Datum: the centre of an upright flat seat at the back of a prosthesis's frame.

- The bracket carries the upper bearing of the rear actuator pair. The bearing's axis runs side to side, 22 mm behind the datum and level with it.
- Bearing: spherical, outer ring 19 mm across and 6 mm wide, ball 9 mm wide. It must stay in place under 660 N sideways; a spiral retaining ring for a 19 mm bore is available.
- Frame: M6 threads 57 mm to each side, 8 mm above and below centre. Two 5 mm dowels, 57 mm to each side at centre height, stand out 6 mm. Between the two sides the frame is open, 47 mm to each side of the datum.
- The wearer's socket fills an upright cylinder of 72.5 mm radius whose axis is 69 mm ahead of the datum. It reaches 3.5 mm behind the seat.
- The actuators' inner faces are 11 mm to each side of centre. When they lean furthest, their fronts come 10.4 mm ahead of the bearing's axis at 14 mm below it, and less higher up.
- Load: 4,350 N downward at the bearing.
- Two a year.

The socket comes through the plane of the seat, and 18.5 mm remain to the bearing's axis. A separate eye with stud and nut does not fit there, so bar and eye are one piece, milled from 7075-T6.

The bar is 126 mm long and 28 mm high. Its front is scooped to a 73 mm radius, 0.5 mm clear of the socket. Its back rises by 4 mm toward the middle, which keeps about 8 mm of thickness behind the scoop and leaves 0.6 mm to the actuators. As a free-ended beam over 114 mm it sees 4,350 × 114 / 4 = 124 N m, or about 119 MPa. The bearing's offset twists the bar as well; I estimate up to 230 MPa in all, still to be tested.

The eye is 9 mm wide, as wide as the ball, with a 14 mm outer radius. The bearing sits between a lip and a groove for the retaining ring, so sideways load does not depend on the press fit.

The dowels take the downward pull at 2.2 kN each. The four screws resist tipping.

The model, in build123d:

```python
"""Rear bracket. Bar and eye are one piece, so that no stud or nut stands in the socket's room"""

from build123d import *

THREADS = {5: (0.8, 4.2, 5.5), 6: (1, 5, 6.6), 8: (1.25, 6.8, 9), 10: (1.5, 8.5, 11)}
LEAD_IN = 0.5
SOCKET_ROOM, SOCKET_X = 145, 5  # the socket's diameter, and the x of its axis; x here and in the next two lines counts from the leg's axis, 64 ahead of the datum, which is the model's origin
REAR_ANCHOR = (-86, 317)
BRACKET_SEAT, BRACKET_L, BRACKET_T, BRACKET_SCREW, BRACKET_ROWS = -64, 126, 8, 57, (-8, 8)
HUMP = 4
HUMP_HALF = 34
SCOOP_R = SOCKET_ROOM / 2 + 0.5
EYE_W = 9
EYE_LIP = 17
LUG_EYE_R = 14
EYE_FILLET = 3
BEARING_D = 19
BEARING_W = 6
BEARING_SEAT = BEARING_D - 0.03
GROOVE_D, GROOVE_W = 19.76, 0.56  # for a light spiral retaining ring in a 19 bore
DOWEL_SLIP = 5.05
FLIP = Rot(180, 0, 0)


def blunt_polygon(corners):
    """A face through (u, v, corner radius)."""
    with BuildSketch(mode=Mode.PRIVATE) as shape:
        area = sum(a[0] * b[1] - b[0] * a[1] for a, b in zip(corners, corners[1:] + corners[:1]))
        Polygon(*[c[:2] for c in corners[:: 1 if area > 0 else -1]], align=None)
        for u, v, radius in corners:
            if radius:
                fillet(shape.vertices().sort_by_distance((u, v, 0))[0], radius)
    return shape.sketch


def symmetric_polygon(half):
    """A face through (x, y, corner radius) and their mirror images across x."""
    return blunt_polygon([*half, *[(x, -y, r) for x, y, r in half[::-1]]])


def lathe_face(profile):
    """A half section in XZ through (r, z); a third number is the radius of the arc that ends there, positive if it turns left."""
    with BuildSketch(Plane.XZ, mode=Mode.PRIVATE) as half:
        with BuildLine():
            for a, b in zip(profile, profile[1:] + profile[:1]):
                RadiusArc(a[:2], b[:2], -b[2]) if len(b) > 2 else Line(a[:2], b[:2])
        make_face()
    return half.sketch


def bore(place, d, length, lead_in=0):
    """A through hole into -z of place, chamfered at its mouth."""
    mouth = [(d / 2 + lead_in, 0), (d / 2, -lead_in)] if lead_in else [(d / 2, 0)]
    face = lathe_face([(0, 0), *mouth, (d / 2, -length), (0, -length)])
    add(Solid.revolve(face.face(), 360, Axis.Z).moved(place), mode=Mode.SUBTRACT)


def side_face(side, half, x=0, z=0):
    """A place on the face y = side * half, its z pointing outward."""
    return Pos(x, side * half, z) * Rot(-90 * side, 0, 0)


BRACKET_HOLES = [(side * BRACKET_SCREW, row) for side in (-1, 1) for row in BRACKET_ROWS]
BRACKET_DOWELS = [(side * BRACKET_SCREW, 0) for side in (-1, 1)]
BRACKET_REACH = BRACKET_SEAT - REAR_ANCHOR[0]


def cut_bearing_seat(centre):
    """From -y, past the retaining ring's groove, down to a lip; the seat's mouth is cleared through the fillet beside it."""
    mouth, r, deep = centre * side_face(-1, EYE_W / 2), BEARING_SEAT / 2, (EYE_W + BEARING_W) / 2
    face = BEARING_W - deep
    groove = [(r, face + GROOVE_W), (GROOVE_D / 2, face + GROOVE_W), (GROOVE_D / 2, face), (r, face)]
    steps = [(0, 5), (r + LEAD_IN, 5), (r + LEAD_IN, 0), (r, -LEAD_IN), *groove, (r, -deep), (EYE_LIP / 2, -deep), (EYE_LIP / 2, -EYE_W - 5), (0, -EYE_W - 5)]
    add(Solid.revolve(lathe_face(steps).face(), 360, Axis.Z).moved(mouth), mode=Mode.SUBTRACT)


def bracket_outline():
    """Seen from above: a bar that is scooped for the socket, and the lug that carries the bearing."""
    tip, back = -BRACKET_REACH - LUG_EYE_R, -BRACKET_T
    half = [(tip, EYE_W / 2, 0), (back - HUMP, EYE_W / 2, EYE_FILLET + 0.5), (back, HUMP_HALF, 20), (back, BRACKET_L / 2, 0), (0, BRACKET_L / 2, 0)]
    with BuildSketch(mode=Mode.PRIVATE) as shape:
        add(symmetric_polygon(half))
        with Locations((SOCKET_X - BRACKET_SEAT, 0)):
            Circle(SCOOP_R, mode=Mode.SUBTRACT)
    return shape.sketch


def bracket_holes(spots):
    return [Pos(-BRACKET_T, y, z) * Rot(0, -90, 0) for y, z in spots]


with BuildPart() as bracket:
    extrude(bracket_outline(), LUG_EYE_R, both=True)
    with BuildSketch(Plane.XZ, mode=Mode.PRIVATE) as corners:
        with Locations((-BRACKET_REACH, 0)):
            Rectangle(2 * LUG_EYE_R, 3 * LUG_EYE_R, align=(Align.MAX, Align.CENTER))
            Circle(LUG_EYE_R, mode=Mode.SUBTRACT)
    extrude(corners.sketch, EYE_W, both=True, mode=Mode.SUBTRACT)
    cut_bearing_seat(Pos(-BRACKET_REACH, 0, 0))
    for place in bracket_holes(BRACKET_HOLES):
        bore(place, THREADS[6][2], BRACKET_T)
    for place in bracket_holes(BRACKET_DOWELS):
        bore(place * Pos(0, 0, -BRACKET_T) * FLIP, DOWEL_SLIP, BRACKET_T, 0.3)

result = bracket.part
```
